- Front cover over a laptop's camera, its two microphones and a sliding lens blind.
- Datum: the middle of the bezel's recess, which is 87.1 x 13.2 mm and 1.1 mm deep.
- Lens: a 4 mm hole at x = 5.5. Microphones: 1.5 mm holes at x ±26.
- The blind runs in a channel behind the panel, from x = -23.7 to 10.3 and 10.2 mm high. The panel keeps it in.
- The blind's finger ridge is 6 mm high. It moves between x = -1.1 and 9.5 and must be reachable.
- The panel must not stand above the bezel.
- A pocket in the recess's floor takes the mark of the panel's gate: 2.2 x 6 mm and 0.6 mm deep, from x = 41.35 to 43.55.
- Fingertips and wiping cloths; one per machine, 60,000 a year.

This is a flat moulding in PC-ABS, 86.5 x 12.6 mm and 1 mm thick. It leaves 0.3 mm all round in the recess. On tape 0.05 mm thick it lies 0.05 mm below the bezel's face, so a cloth doesn't catch its edge; tape over 0.1 mm thick would lift it above the face.

One window does two jobs. At 17.6 x 8 mm, centred on x = 1.5, it spans x = -7.3 to 10.3, which shows the lens and gives the ridge its whole path. Strips 2.3 mm high remain above and below it and hold the blind in its channel. Two 1.5 mm holes let sound through to the microphones.

Beyond the channel, the panel runs on for 19.5 mm at one end and 33 mm at the other. These ends carry the tape that holds it, since the strips over the channel have only about 1 mm of bezel behind them. The gate is on the underside at the +x end, over its pocket, and the tape stops short of it at x = 41.

The part in FreeCAD (millimetres):

```python
"""Camera panel."""

import FreeCAD as App
import Part
from FreeCAD import Vector

PANEL = (86.5, 12.6)
PANEL_T = 1
MIC_X = 26
WINDOW = (17.6, 8)
WINDOW_X = 1.5


def rounded_plate(size, x, radius):
    length, width = size
    plate = Part.makeBox(length, width, PANEL_T, Vector(x - length / 2, -width / 2, 0))
    upright = [e for e in plate.Edges if abs(e.tangentAt(e.FirstParameter).z) > 0.99]
    return plate.makeFillet(radius, upright)


window = rounded_plate(WINDOW, WINDOW_X, 1.2)
mics = [
    Part.makeCylinder(1.5 / 2, PANEL_T, Vector(x, 0, 0))
    for x in (-MIC_X, MIC_X)
]

result = rounded_plate(PANEL, 0, 2.5).cut([window] + mics)
Part.show(result)
```
